Roofs and backs the open front bay of an air-cooled RF generator, so that hands can't reach the wiring. Datum: bay's middle, frame's front, floor tray.

- Generator: 272 mm wide, 216 mm high, ending 500 mm back; it blows rearwards. Cards above draw air from the bay.
- Front bar: back face at 27 mm, underside 266.5 mm up; M4 threads at x ±206.8, height 286.5. Screw tips protrude every 68.9 mm at height 271.5.
- Tray: M4 nuts at x 0 and ±200, 694 mm back.
- Rack angles: x ±222.5 to ±225.5, back to 42 mm.
- Side covers: inner faces at x ±265; their lower flanges reach in to x ±248 and lift to 12 mm above the tray.
- Sockets overhead (x, back): 25 mm at (201, 559), 16 mm at (-202, 555), 15.9 mm at (-50, 612).
- Mains cables and looms lie on top.
- Earthed. 30 a year.

One sheet can be roof and rear wall at once, so the guard is 1.2 mm DC01, laser-cut and folded five times. The roof is flush with the bar's underside, and the wall stands 680 mm back, leaving 180 mm behind the generator for plugs.

A flange turned up at the front screws to the bar and is notched for the screw tips. A foot at the rear screws to the tray. Flanges of 24 mm along the sides stiffen the roof under its cables.

The roof is 524 mm wide, 3 mm short of each cover, and is notched round the rack angles. The wall narrows to 439 mm near the tray; its wider part stops 16 mm up, so the covers can lift.

Slots 5 mm wide pass air but no finger: 50 in the roof, 70 in the wall. Paired slots take cable ties, and pressed nuts take clips. The screw seats stay free of paint for the earth bond.

The part in CadQuery (millimetres):

```python
"""Bay guard. The roof's underside lies on z = 0, and the flange at y = 0 against the panel bar."""

import cadquery as cq

SIDES = (-1, 1)
CLEAR = {3: 3.4, 4: 4.5, 5: 5.5, 6: 6.6, 8: 9}
CLINCH_HOLE = {3: 4.2, 4: 5.4, 5: 6.4, 6: 8.7}
WIDTH = 535
TUBE = 25
SPAN_X = WIDTH - 2 * TUBE
FLOOR_Z = 145
COVER_T = 1.2
COVER_GAP = 2
PEG_PROUD = 8
VENT_SLOT, VENT_PITCH = 5, 9
PANEL_W = 482.6
PANEL_Y = 22
RACK_ANGLE = 20
RACK_T = 3
MODULE_Z = 409
SLOT = PANEL_W / 7  # the pitch of the panel screws
PANEL_SCREW_IN = 7.5
BAR_W, BAR_T = 25, 5
N_THREAD = 15.88
INNER_T = 2
GAS_PANEL_Y = 620
DATA_SOCKET, PUMP_SOCKET = (-145, 410), (70, 410)
SOCKET_D = {DATA_SOCKET: 16, PUMP_SOCKET: 25}
BRIDGE_W, BRIDGE_SLOT = 8, (7, 3)  # two slots in a sheet leave a bridge for a tie of 3.6
ROOF_TIES = {"gas front": (-65, 400, 90), "gas middle": (-12, 470, 0), "gas rear": (40, 525, 90),
             "link front": (-80, 270, 0), "link corner": (-145, 335, 90), "link middle": (-145, 430, 90), "link side": (-145, 545, 90), "link rear": (-145, 660, 90)}
COAX_D = 10.3
CLIP_T = 0.8
CLIP_REACH = 13
MAINS_X = {"pump": 135, "feed": 165, "generator": 195}
ROOF_CLIP_Y = {"pump": (300, 450, 600), "feed": (300, 450, 600), "generator": (300, 450)}
GEN_X = 50
GEN_JACK = (-100, 50)
COAX_X = GEN_X + GEN_JACK[0]
GUARD_W, GUARD_Y, GUARD_FLANGE, GUARD_GAP = 524, 680, 24, 3
GUARD_Z, GUARD_FRONT = MODULE_Z + 2 * PANEL_SCREW_IN - BAR_W / 2, PANEL_Y + BAR_T  # its underside is flush with the lowest panel bar
GUARD_SCREWS = [(k * SLOT, MODULE_Z + 3 * PANEL_SCREW_IN) for k in (-3, 3)]
GUARD_FEET = [(x, GUARD_Y + 14) for x in (-200, 0, 200)]
RF_UNION = (COAX_X, GAS_PANEL_Y - INNER_T - CLIP_T - COAX_D / 2)
POWER_SOCKET = (201, 559)
CONTROL_SOCKET = (-202, 555)
GUARD_SOCKET_D = {POWER_SOCKET: SOCKET_D[PUMP_SOCKET], CONTROL_SOCKET: SOCKET_D[DATA_SOCKET], RF_UNION: N_THREAD}


def tie_bridges(body, places, depth):
    """For each (x, y, angle), a slot on both sides of the loom."""
    off = (BRIDGE_W + BRIDGE_SLOT[1]) / 2
    for x, y, angle in places:
        points = [(x + s * off, y) if angle else (x, y + s * off) for s in SIDES]
        body = body.cut(cq.Workplane("XY").pushPoints(points).slot2D(*BRIDGE_SLOT, angle).extrude(depth))
    return body


def folded(points, t):
    """Section of bent sheet, inside radius t. The points run along one face; the metal lies to their left."""
    face = [cq.Vector(*p) for p in points]
    ways = [(b - a).normalized() for a, b in zip(face, face[1:])]
    left = [cq.Vector(-w.y, w.x) for w in ways]
    other = [p + (a + b) * (t / (1 + a.dot(b))) for p, a, b in zip(face, left[:1] + left, left + left[-1:])]
    outline = [p.toTuple() for p in face + other[::-1] + face[:1]]
    section = cq.Sketch().polygon(outline)
    for k in range(1, len(face) - 1):
        inner, outer = (other[k], face[k]) if ways[k - 1].cross(ways[k]).z > 0 else (face[k], other[k])
        for corner, r in ((inner, t), (outer, 2 * t)):
            section = section.reset().vertices(cq.selectors.NearestToPointSelector(corner.toTuple())).fillet(r)
    return section.reset()


def bent(points, t, long, on):
    return on.workplane(offset=-long / 2).placeSketch(folded(points, t)).extrude(long)


def roof_clips(cable):
    return [(MAINS_X[cable] + CLIP_REACH, y) for y in ROOF_CLIP_Y[cable]]


t, deep, high = COVER_T, GUARD_Y - GUARD_FRONT, GUARD_Z - FLOOR_Z
between_rails, flank = SPAN_X - 2 * (RACK_ANGLE + GUARD_GAP), deep - RACK_ANGLE - 2 * GUARD_GAP
cover_lift = COVER_GAP + PEG_PROUD + 2 * GUARD_GAP  # the side covers come off their pegs under it


def vents(first, rows):
    return [(60 * i, first + VENT_PITCH * j) for i in range(-2, 3) for j in range(rows)]


guard = (
    bent([(GUARD_GAP, 0), (deep, 0), (deep, cover_lift - high)], t, GUARD_W - 4 * t, cq.Workplane("YZ"))
    .union(bent([(0, GUARD_FLANGE + 1), (0, 0), (deep, 0), (deep, -high), (deep + GUARD_FLANGE, -high)], t, between_rails, cq.Workplane("YZ")))
    .union(bent([(-GUARD_W / 2, GUARD_FLANGE), (-GUARD_W / 2, 0), (GUARD_W / 2, 0), (GUARD_W / 2, GUARD_FLANGE)], t, flank,
                cq.Workplane("XZ", origin=(0, (deep + RACK_ANGLE) / 2, 0))))
)

guard = guard.cut(
    cq.Workplane("XY")
    .pushPoints([(s * (SPAN_X / 2 - RACK_ANGLE + RACK_T / 2), 0) for s in SIDES])
    .rect(RACK_T + 2 * GUARD_GAP, 2 * RACK_ANGLE)
    .extrude(t)
    .edges("|Z")
    .fillet(2)
)
# for the tips of the panel screws
guard = guard.cut(cq.Workplane("XY").pushPoints([(k * SLOT, 0) for k in range(-3, 4)]).rect(8, 10).extrude(9))
# air for the cards
guard = guard.cut(cq.Workplane("XY").pushPoints(vents(50, 10)).slot2D(50, VENT_SLOT).extrude(t))
# and from the generator
guard = guard.cut(cq.Workplane("XZ", origin=(0, deep, 0)).pushPoints(vents(50 - high, 14)).slot2D(50, VENT_SLOT).extrude(-t))

for (x, y), d in GUARD_SOCKET_D.items():
    guard = guard.cut(cq.Workplane("XY").pushPoints([(x, y - GUARD_FRONT)]).circle((d + 0.3) / 2).extrude(t))
guard = guard.cut(cq.Workplane("XZ").pushPoints([(x, z - GUARD_Z) for x, z in GUARD_SCREWS]).circle(CLEAR[4] / 2).extrude(-t))
guard = guard.cut(
    cq.Workplane("XY", origin=(0, 0, -high))
    .pushPoints([(x, y - GUARD_FRONT) for x, y in GUARD_FEET])
    .circle(CLEAR[4] / 2)
    .extrude(t)
)
guard = guard.cut(
    cq.Workplane("XY")
    .pushPoints([(x, y - GUARD_FRONT) for name in MAINS_X for x, y in roof_clips(name)])
    .circle(CLINCH_HOLE[4] / 2)
    .extrude(t)
)
guard = tie_bridges(guard, [(x, y - GUARD_FRONT, angle) for x, y, angle in ROOF_TIES.values()], t)

result = guard
```
